Design the hidden piece that joins two neighbouring cups in a supple necklace band.

- The cups are alike, 1.0 mm apart along x, with pierced floors 0.3 mm thick. Each floor is a V pointing forward, its flanks swept back 35° from square to the band.
- Datum: the front cup's V-point, where its front flanks would meet, on the centreline; the rear cup's is at x −1.0.
- Each floor has a solid spoke 0.8 mm wide in the middle. On each side is a window in three steps: 1.0 mm high out to y 0.93, 1.35 mm high from y 1.03 to 1.55, and 1.85 mm high from there to y 2.20.
- The piece goes in from behind, through both floors. It pulls on the rear spoke and holds the front floor.
- The next such piece, 1.0 mm ahead, shares the front cup's windows.
- It carries 30 N, and must not work loose or need heat.
- Skin contact and sweat; 16.7 million needed a year.

With no heat allowed, the joint has to lock by shape. I use a staple of annealed 316 strip, 0.35 mm thick, blanked and bent with its arms spread to 65° so that its heads pass the tall outer steps. Pincers then close the arms to 35°, square to the floor's flanks, so a pull runs along them.

- **Heads** are 1.75 mm high and overlap the 1.35 mm step by 0.2 mm above and below.
- **Necks** are 1.25 mm high and as long as the floor is thick. They can't enter the 1.0 mm step, so they stop the closing and keep the opposite head from sliding outward.
- **Arms** are 0.9 mm high and splay, so each staple nests in the next.
- **The web** spans the spoke, 0.05 mm behind its edges.

Each arm carries 18.3 N, or 58 MPa. The web bends harder: an estimated 280 MPa against a yield of about 290, so it needs a pull test.

The part in CadQuery (millimetres):

```python
"""Connector. Closed, the arms stand square to the chevron's flanks: a pull runs straight along them, and can't spread them."""

from math import cos, radians, sin, tan
import cadquery as cq

PITCH = 1.0
FLANK = 35
STRIP = 0.3
SPOKE_W = 0.8
ARM_T = 0.35
ARM_H = 0.9
ARM_R = 0.35
WEB_W = 0.85
WEB_PLAY = 0.05
NECK_L, NECK_H, HEAD_L, HEAD_H, HEAD_LEAD = STRIP, 1.25, 1.2 * ARM_T, 1.75, 0.15
WEB_X = -PITCH - SPOKE_W / 2 * tan(radians(FLANK)) - STRIP / cos(radians(FLANK)) - WEB_PLAY
ARM_L = -(WEB_X + ARM_R) * cos(radians(FLANK)) - WEB_W / 2 * sin(radians(FLANK))


def stepped(*steps):
    """The corners of an arm with its neck and head, from each step's start, end and height."""
    upper = [(u, height / 2) for start, end, height in steps for u in (start, end)]
    return [(u, -v) for u, v in upper] + upper[::-1]


def on_bend(r, turn):
    """The point of the bend at radius r, after a turn in degrees from the web."""
    return (WEB_X + ARM_R - r * cos(radians(turn)), WEB_W / 2 + r * sin(radians(turn)))


splay = FLANK

radius = ARM_R + ARM_T / 2
head = ARM_L + radians(splay - FLANK) * radius
neck = head - NECK_L
turn = 90 - splay

web = (
    cq.Workplane("XY")
    .moveTo(WEB_X, 0)
    .lineTo(WEB_X, WEB_W / 2)
    .threePointArc(on_bend(ARM_R, turn / 2), on_bend(ARM_R, turn))
    .lineTo(*on_bend(ARM_R + ARM_T, turn))
    .threePointArc(on_bend(ARM_R + ARM_T, turn / 2), (WEB_X - ARM_T, WEB_W / 2))
    .lineTo(WEB_X - ARM_T, 0)
    .close()
    .extrude(ARM_H / 2, both=True)
)

corners = stepped((0, neck, ARM_H), (neck, head, NECK_H), (head, head + HEAD_L, HEAD_H))
profile = cq.Sketch().polygon(corners + corners[:1]).vertices(">X").chamfer(HEAD_LEAD)
arm_plane = cq.Plane(
    origin=(*on_bend(radius, turn), 0),
    xDir=(cos(radians(splay)), sin(radians(splay)), 0),
    normal=(sin(radians(splay)), -cos(radians(splay)), 0),
)
arm = cq.Workplane(arm_plane).placeSketch(profile).extrude(ARM_T / 2, both=True)

connector = web.union(arm).mirror("XZ", union=True)

result = connector
```
